Air coming back from a horn's three finger valves must cross to a higher port on a fourth valve. From the near end as datum, the far end lies 99 mm along, 3 mm sideways toward the finger valves and 18.5 mm up, and both ends point along the same line. Each end is covered for 6 mm by a ring that fits 13 mm tube, and the air way is 12 mm. Key arms swing past on the side away from the valves, so the pipe may not bulge that way. It carries damp breath at up to 0.2 bar. A thousand are needed each year.

The pipe has to climb 18.5 mm and still leave both ends parallel, so it takes two equal and opposite bends of about 24 degrees with a straight between them. Nothing bulges to either side, which keeps it out of the key arms' path.

The first bend has a 40 mm radius, because there is ample straight tube before it. The second can't match it. At 40 mm it would leave only about 3 mm of straight at the far end, and the ring needs 6 mm. A 25 mm radius leaves 6.3 mm.

It is drawn C260 brass tube, 13 mm outside with a 0.5 mm wall, annealed, filled and bent in one piece about 102 mm long. The 12 mm bore runs through without a step.

The part in FreeCAD (millimetres):

```python
"""B return pipe."""

from math import acos, cos, tan
import FreeCAD as App
import Part
from FreeCAD import Vector

BORE, WALL = 12, 0.5
TUBE = BORE + 2 * WALL
LAP, BRAZE_LAP = 6, 3  # of a soft soldered and of a silver brazed joint
PITCH, LEVEL = 33, 18.5
LEG = 9.25  # half the distance between a valve slide's legs
PORT = PITCH / 2  # from a valve's axis to the mouth of a knuckle that is brazed on to the next
LONG_PORT = PORT - BRAZE_LAP + LAP  # and of one that takes a soldered tube
VALVES = {1: (PITCH, 0), 2: (0, 0), 3: (-PITCH, 0), 4: (69, -34)}
CX, CY = VALVES[4]
B_RETURN = [(-PITCH - PORT, -3 * LEG, -LEVEL), (-5, -3 * LEG, -LEVEL, 40), (38, CY + LEG, 0, 25), (CX - LONG_PORT, CY + LEG, 0)]


def bends(rows):
    """Each bend of a centre line: where it starts, its middle and where it ends."""
    points = [Vector(*row[:3]) for row in rows]
    for row, before, corner, after in zip(rows[1:], points, points[1:], points[2:]):
        way_in, way_out = (corner - before).normalize(), (after - corner).normalize()
        half = acos(way_in.dot(way_out)) / 2
        reach = row[3] * tan(half)
        inward = (way_out - way_in).normalize()
        middle = corner + inward * (row[3] / cos(half) - row[3])
        yield corner - way_in * reach, middle, corner + way_out * reach


def course(rows):
    """A centre line of straights and arcs."""
    at, edges = Vector(*rows[0]), []
    for start, middle, end in bends(rows):
        edges.append(Part.LineSegment(at, start).toShape())
        edges.append(Part.Arc(start, middle, end).toShape())
        at = end
    edges.append(Part.LineSegment(at, Vector(*rows[-1])).toShape())
    return Part.Wire(edges)


def rod(line, diameter):
    """A solid round rod along a centre line that sets out from the origin along x."""
    profile = Part.Wire(Part.Circle(Vector(0, 0, 0), Vector(1, 0, 0), diameter / 2).toShape())
    return line.makePipeShell([profile], True, False)


origin = Vector(*B_RETURN[0])

line = course(B_RETURN).translated(origin * -1)
result = rod(line, TUBE).cut(rod(line, BORE))
Part.show(result)
```
